In a robot's elbow a servo motor drives three gears deep inside a reducer. This part reaches from the motor's shaft to them. All distances are from the motor's flange face.

- Shaft: 28 mm, 45 long, key 8 × 7 × 25, M8 thread in the end.
- Torque 16 N m rated, 36 peak; up to 4,000 rpm, both ways.
- Lip seal for a 40 mm shaft at 11 to 18. It is already seated when the motor goes in.
- Three driven gears: module 1, 63 teeth, evenly spaced with their axes 40.5 mm from the shaft's; faces from 94 to 106.
- The reducer's central hole is 44 mm. Beyond the gears a 30 mm pocket ends at 117.
- Grease all round the teeth.

The yearly need is 400.

Three mates at 40.5 mm with 63 teeth of module 1 fix the count at 18. Because they stand evenly round it, their side forces cancel, and the slim front needs no bearing of its own.

Each mesh bears 36 ÷ 0.009 ÷ 3 = 1.3 kN at peak. Over 12 mm of face that bends a tooth with about 360 MPa, which calls for case-hardened 16MnCr5. The piece is turned, broached and hobbed; bore and seal track are ground after hardening.

The hub is 40 mm for the seal and clears the reducer's hole by 2 mm all round. Its far end has a long cone that spreads the lip. In front the gear narrows to 20 mm, the size over its tips.

The root is only 15.5 mm, too small to hide a screw head. So an M8 × 80 screw runs from the front end to the shaft through a 9 mm hole, with its head in the end pocket. The hob's groove leaves a 3 mm wall, twisted with 62 MPa at peak.

CAD program (CadQuery, mm):

```python
"""Elbow input gear. z = 0 is its end at the motor, 7 from the motor's flange face, and z runs on into the reducer."""

import math
import cadquery as cq

KEY_W, KEY_HUB = 8, 3.3  # DIN 6885 A: width, and depth of the hub's keyway
KEYWAY = 34  # its length
LEAD = 0.3  # lead-in chamfers
LIP_CONE = (3.5, 1.8)  # DIN 3760: length, and rise
MODULE, COUNT = 1, 18
TEETH_START, END = 85, 101
BORE = 28


def polar(r, angle):
    return (r * math.cos(math.radians(angle)), r * math.sin(math.radians(angle)))


def half_tooth(module, count, r, backlash):
    """Half the angle of a 20 degree involute tooth at radius r."""
    involute = lambda a: math.tan(a) - a
    pressure, pitch_r = math.radians(20), module * count / 2
    return math.degrees((math.pi * module / 2 - backlash) / (2 * pitch_r) + involute(pressure) - involute(math.acos(min(pitch_r * math.cos(pressure) / r, 1))))


def toothed(m, z):
    """The outline of a spur gear; one tooth stands on +x."""
    root, pitch, tip = m * (z / 2 - 1.25), m * z / 2, m * (z / 2 + 1)
    low = pitch * math.cos(math.radians(20))
    a_low, a_pitch, a_tip = (half_tooth(m, z, r, 0.06 * m) for r in (low, pitch, tip))
    step = 360 / z
    floor = math.degrees(0.2 * m / root)
    outline = cq.Workplane("XY", origin=(0, 0, TEETH_START)).moveTo(*polar(low, -a_low))
    for k in range(z):
        tooth, gap, following = k * step, (k + 0.5) * step, (k + 1) * step
        outline = (
            outline
            .threePointArc(polar(pitch, tooth - a_pitch), polar(tip, tooth - a_tip))
            .threePointArc(polar(tip, tooth), polar(tip, tooth + a_tip))
            .threePointArc(polar(pitch, tooth + a_pitch), polar(low, tooth + a_low))
            .lineTo(*polar(root + 0.25 * m, tooth + a_low))
            .lineTo(*polar(root, gap - floor))
            .lineTo(*polar(root, gap + floor))
            .lineTo(*polar(root + 0.25 * m, following - a_low))
            .lineTo(*polar(low, following - a_low))
        )
    return outline.close()


# The outside up the axis, then the bore back down
turned = (
    cq.Workplane("XZ")
    .polyline([
        (20 - LEAD, 0), (20, LEAD),
        (20, 50 - LIP_CONE[0]), (20 - LIP_CONE[1], 50),
        (10, 50),
        (10, 72), (7.5, 72), (7.5, TEETH_START), (10, TEETH_START),
        (10, END - LEAD), (10 - LEAD, END),
        (4.5 + LEAD, END), (4.5, END - LEAD),
        (4.5, 38),
        (17.5, 38), (17.5, 33), (BORE / 2, 33),  # chip room for the broach
        (BORE / 2, LEAD), (BORE / 2 + LEAD, 0),
    ])
    .close()
    .revolve(360, (0, 0), (0, 1))
)

teeth = toothed(MODULE, COUNT).extrude(END - TEETH_START)
envelope = cq.Workplane("XY").circle(200).extrude(TEETH_START).union(teeth)

hub_keyway = cq.Workplane("XY").box(BORE / 2 + KEY_HUB, KEY_W, KEYWAY, centered=(False, True, False))

result = envelope.intersect(turned).cut(hub_keyway)
```
